This plate is the floor of a small racing quadcopter's electronics cell and carries the battery beneath it. 500 are needed a year.

Datum: the plate's centre, x along the battery.
- Four M2 press nuts at (±12.75, ±12.75), pressed in from below; knurl 3.48 mm.
- Arm strips 1.5 mm thick cross in pairs 25 mm from the centre, on the 45 degree diagonals. Each has a tab 4.2 mm long and 1.5 mm deep that enters from above, at 51.2 degrees to either side of the diagonal.
- A battery strap 12 mm wide and 0.8 mm thick passes through at y = ±15.2 and lies across the upper face between, pulling down with up to 24 N in each leg.
- A rubber pad 3 mm thick, stuck to the underside, holds the battery off the plate and clear of the screws' tips.
- A 33 mm square circuit board above needs air on its underside.
- The nuts clamp the cell together.
- Outdoor use; every gram counts.

The job is a flat floor with accurate slots, so I rout it from 1.5 mm phenolic laminate in one set-up, with no tooling to pay for.

The outline is a diamond with a lobe over each crossing. The lobes are 8.2 mm wide and leave about 1.8 mm of laminate beside the slots. Each slot is 5.4 x 1.6 mm. The extra length lets a square-ended tab fit between round ends, and a 0.3 mm chamfer on the upper face leads it in.

Holes of 3.4 mm give the nuts' knurls 0.08 mm of interference. The strap slots are 13.8 x 1.8 mm, centred at 15 mm, which leaves the strap free to slide while it is pulled tight.

Four windows of 9 x 11 mm save mass and let air up to the board, though the strap lies over the inner 5 mm of each one's 9 mm width and leaves 4 mm open. They leave a cross of 2 mm ribs in the middle, and 2.1 mm between window and strap slot.

The model, in build123d:

```python
"""Bottom plate. Drawn square to the cell: the battery lies along x, the strap along y."""

import math
from build123d import *

SHEET = 1.5
SLOT = SHEET + 0.1  # set from the measured sheet of each batch
SLOT_OVER = 1.2  # a slot is so much longer than its tab, whose corners then stand 0.08 from its round ends
LEAD_IN = 0.3
CELL_TURN = 45  # boards, pad and strap lie square in the cell
CROSS_R = 25
BOW_R = 165
POST_TAB = 4.2
CROSS_U = CROSS_R / math.sqrt(2)
CROSS_ANGLE = math.degrees(math.asin(CROSS_U / BOW_R))
DIAMOND = 26.6
LOBE_W, LOBE_TIP, LOBE_R = 8.2, 29, 2.4
CROSS_SLOT = POST_TAB + SLOT_OVER
STACK_PITCH = 25.5  # the 25.5 mm pattern of all-in-one boards
STRAP_W = 12
STRAP_SLOT_AT, STRAP_SLOT_W = 15, 1.8
FLOOR_WINDOW, FLOOR_WINDOW_AT = (9, 11), (5.5, 6.5)
NUT_SHANK = 3.4


def rounded_polygon(corners):
    """A face through (x, y, radius) corners."""
    with BuildSketch(mode=Mode.PRIVATE) as outline:
        with BuildLine():
            Polyline(*[c[:2] for c in corners], close=True)
        make_face()
        for x, y, radius in corners:
            if radius:
                fillet(outline.vertices().sort_by_distance((x, y, 0))[0], radius)
    return outline.sketch


def tab_slot(length):
    """What a slot for a strip's tab takes out of a plate. Its mouth is chamfered on top, where the tab enters."""
    with BuildPart(mode=Mode.PRIVATE) as slot:
        with BuildSketch():
            SlotOverall(length, SLOT)
        extrude(amount=SHEET - LEAD_IN)
        extrude(slot.faces().sort_by(Axis.Z)[-1], amount=LEAD_IN, taper=-45)
    return slot.part


CROSS_SLOTS = [Rot(0, 0, 90 * k) * Pos(CROSS_R, 0) * Rot(0, 0, way * (45 + CROSS_ANGLE)) for k in range(4) for way in (1, -1)]


def centre_outline():
    """A diamond with a lobe over each crossing, drawn with the crossings on the axes and turned 45 degrees when it is added."""
    half = LOBE_W / 2
    lobe = [(DIAMOND - half, -half, 2), (LOBE_TIP, -half, LOBE_R), (LOBE_TIP, half, LOBE_R), (DIAMOND - half, half, 2)]
    return rounded_polygon([(*tuple(Vector(x, y).rotate(Axis.Z, 90 * k))[:2], r) for k in range(4) for x, y, r in lobe])


outline, slot = centre_outline(), tab_slot(CROSS_SLOT)
with BuildPart() as plate:
    with BuildSketch():
        add(outline, rotation=CELL_TURN)
        with GridLocations(STACK_PITCH, STACK_PITCH, 2, 2):
            Circle(NUT_SHANK / 2, mode=Mode.SUBTRACT)
        with GridLocations(0, 2 * STRAP_SLOT_AT, 1, 2):
            SlotOverall(STRAP_W + STRAP_SLOT_W, STRAP_SLOT_W, mode=Mode.SUBTRACT)
        with GridLocations(2 * FLOOR_WINDOW_AT[0], 2 * FLOOR_WINDOW_AT[1], 2, 2):
            RectangleRounded(*FLOOR_WINDOW, 2, mode=Mode.SUBTRACT)
    extrude(amount=SHEET)
    with Locations(Rot(0, 0, CELL_TURN)), Locations(*CROSS_SLOTS):
        add(slot, mode=Mode.SUBTRACT)

result = plate.part
```
